- Lines the rear bearing's seat in a servo motor's aluminium housing, so that the bearing can always slide.
- Bearing: steel ring, 32 outside, 10 wide, pushed along by a 50 N spring; radial load 100 N.
- Datum: the ring's front face. The housing's boss begins 0.5 ahead of it, and a shoulder stands 11 behind it.
- Boss: cast aluminium, 41 outside. At least 2 mm of it must remain round the seat, which will be bored H6 to the size chosen here.
- The sleeve enters the boss from the front, and later so does the bearing.
- The housing runs from 0 to 85 °C. The sleeve must neither come loose nor pinch the ring.
- 12,000 a year.

Aluminium grows about 10e-6 per kelvin more than the bearing ring, so between 20 and 85 °C a bare bore would open by 0.021 mm. A C45 sleeve grows with the ring.

It fills the 11.5 mm from the boss's mouth to the shoulder. I make it 36.06 ± 0.005 mm outside for a 36 H6 seat: the wall is 2 mm and the boss keeps 2.5 mm. Interference is 0.039 to 0.065 mm cold. At 85 °C the aluminium gives up 0.024 mm of it, so at least 0.015 mm still holds.

The piece is turned from tube and ground outside. Pressing squeezes the bore out of shape, so it goes in with stock and is ground in the housing. The finished 32.02 mm bore leaves the ring a sliding fit.

Lead-ins of 0.4 mm are only where something enters: outside at the rear, for the press fit, and inside at the front, for the bearing.

CAD program (FreeCAD, mm):

```python
"""Bearing sleeve. z = 0 is its front end, 0.5 ahead of the bearing ring's front face; z points to the rear."""

import FreeCAD as App
import Part
from FreeCAD import Vector

LEAD_IN = 0.4
SLEEVE_D = 36.06
SLEEVE_BORE = 32.02
SLEEVE_L = 11.5


def half_section(*points):
    """A face from points (r, z), to revolve about z."""
    corners = [Vector(r, 0, z) for r, z in points]
    return Part.Face(Part.makePolygon(corners + corners[:1]))


inner, outer, c = SLEEVE_BORE / 2, SLEEVE_D / 2, LEAD_IN
sleeve = half_section((inner + c, 0), (outer, 0), (outer, SLEEVE_L - c), (outer - c, SLEEVE_L), (inner, SLEEVE_L), (inner, c)).revolve(Vector(0, 0, 0), Vector(0, 0, 1), 360)

result = sleeve
Part.show(result)
```
